On a strap tensioner's shaft, this toothed part passes 46 Nm from a sprung handle pawl and is held against running back by two retaining pawls set half a tooth apart, each bearing on only about 5.2 mm of its width. The shaft offers a 10.9 mm square with corners turned to 13.95 mm and enters from one side; the handle's slot is 11 mm wide, and the pawls' hubs leave a radius of 20.3 mm free. Run-back should stay within 8.2 degrees wherever a stroke is broken off, in dust and oil, for 4,000 tools a year.

Half a tooth should be 8.2 degrees, which means 22 teeth. The pawls need up to 0.7 degrees more to drop in, so the worst run-back slightly exceeds the target. I accept that, because more teeth would be thinner.

A tooth takes at most 46 / 0.018 = 2.6 kN on half the width. I make the thrust faces radial and the gaps about 2.1 mm deep, with a sloping back, a land of 4 degrees at the tip and a 1 mm root radius. I estimate 880 MPa at the root, to be tested.

The outside radius is 19.5 mm, 0.8 mm clear of the nearest hub. At 10.6 mm wide it has 0.4 mm of play in the slot. The 11 mm square bore has 1 mm corner radii and a 13 mm countersink to lead the shaft in.

It is turned from 16MnCr5, milled, broached and case-hardened.

The model, in CadQuery:

```python
"""Ratchet."""

from math import cos, hypot, radians, sin
import cadquery as cq

SQUARE = 11
SQUARE_R = 1
RATCHET_R, RATCHET_TEETH, RATCHET_W = 19.5, 22, 10.6
TOOTH_APEX, TOOTH_LAND, TOOTH_ROOT = 16.6, 4, 1  # radius where the flanks would meet, land in degrees, root radius
TOOTH = 360 / RATCHET_TEETH
RATCHET_MOUTH = 13
DRIVE_FACE = 12


def polar(r, angle):
    return (r * cos(radians(angle)), r * sin(radians(angle)))


corners = [(RATCHET_R, -TOOTH_LAND), (RATCHET_R, 0), (TOOTH_APEX, 0)]
teeth = [polar(r, DRIVE_FACE + k * TOOTH + a) for k in range(RATCHET_TEETH) for r, a in corners]

square = cq.Workplane("XY").rect(SQUARE, SQUARE).extrude(RATCHET_W).edges("|Z").fillet(SQUARE_R)

ratchet = (
    cq.Workplane("XY")
    .polyline(teeth)
    .close()
    .extrude(RATCHET_W)
    .edges("|Z")
    .filter(lambda e: hypot(e.Center().x, e.Center().y) < (TOOTH_APEX + RATCHET_R) / 2)
    .fillet(TOOTH_ROOT)
    .cut(square)
    .faces(">Z")
    .workplane(origin=(0, 0, 0))
    .cskHole(SQUARE - 2, RATCHET_MOUTH, 90)
)

result = ratchet
```
